A toy car that children build from a kit needs two identical cross members, one low and one high, to tie the front ends of its side frames together and carry the steering unit and nose; that makes 80,000 a year. Measured from the member's middle, 8 mm studs 4.8 long enter from behind at 30 to each side, and 8 mm pegs enter from the front at 0, 10 and 30 to each side, the longest going 7 deep, while the faces that frames and front pieces rest on are 10 apart. The worst load is 18 N, shared by the pegs at 10 to each side, and the piece must also serve other models on the same grid of 10 mm pitch and 8 mm holes.

Studs and pegs fall on a 10 mm pitch out to 30 each side, so the piece is a rod of seven holes, 70 long and 10 square, with rounded ends. All holes go right through, so either face can be the front and other models can use every place.

It is injection moulded in ABS, parted at mid-thickness. The pins for the holes meet there, so each hole narrows from 8.04 at its mouths to 7.87 in the middle. A 0.04 ring, 2.5 inside each mouth, snaps into the groove of a peg or stud.

About 1 mm of wall is left beside a hole. Half the load, 9 N, acts 20 from the stud: 180 N mm on two strips 1 thick and 10 deep is about 5 MPa, which is low for ABS. Small triangular pockets, 2 deep, core out the thick corners between the holes so that they don't sink.

The part in CadQuery (millimetres):

```python
"""Round rod 7."""

import math
import cadquery as cq

PITCH = 10
HOLE = 8
MOUTH = HOLE + 0.04  # holes narrow from their mouths by the draft, and pegs and studs with them; the moulds are trimmed to hold all three to 0.01, as a kit needs
RING = 0.04
RING_AT = 2.5
RING_RAMP = 0.5
LEAD = 0.3  # lead-in chamfers
DRAFT = 0.55
HOLE_DRAFT = 1
DIMPLE = [(-1.6, 3.9), (1.6, 3.9), (0, 1.9)]  # corings between the holes
DIMPLE_DEPTH = 2


def row(count):
    """The centres of a row of holes, about its middle."""
    return [(k - (count - 1) / 2) * PITCH for k in range(count)]


def hole_r(depth):
    return MOUTH / 2 - depth * math.sin(math.radians(HOLE_DRAFT))


def ring():
    """The (radius, z) points of a hole's ring."""
    start, end = RING_AT - RING_RAMP, RING_AT + RING_RAMP
    return [(hole_r(start), start), (hole_r(RING_AT) - RING, RING_AT), (hole_r(end), end)]


def flipped(points):
    return [(r, -z) for r, z in points[::-1]]


def peg_hole(length):
    h = length / 2
    profile = [(0, 0), (MOUTH / 2 + LEAD, 0), (hole_r(LEAD), LEAD), *ring(), (hole_r(h), h)]
    half = [(r, h - depth) for r, depth in profile]
    return (
        cq.Workplane("XZ")
        .polyline(half + flipped(half)[1:])
        .close()
        .revolve(360, (0, 0), (0, 1))
    )


def dimples(thickness=PITCH, depth=DIMPLE_DEPTH):
    """The cores for the corners between two neighbouring holes, from both faces."""
    return (
        cq.Workplane("XY", origin=(0, 0, thickness / 2))
        .polyline(DIMPLE)
        .close()
        .extrude(-depth, taper=2)
        .mirror("XZ", union=True)
        .mirror("XY", union=True)
    )


count = 7
thickness = PITCH

rod = cq.Workplane("XY").slot2D(count * PITCH, PITCH).extrude(thickness / 2, both=True, taper=DRAFT)

hole = peg_hole(thickness)
for x in row(count):
    rod = rod.cut(hole.translate((x, 0, 0)))

core = dimples(thickness, thickness / 5)
for x in row(count - 1):
    rod = rod.cut(core.translate((x, 0, 0)))

result = rod
```
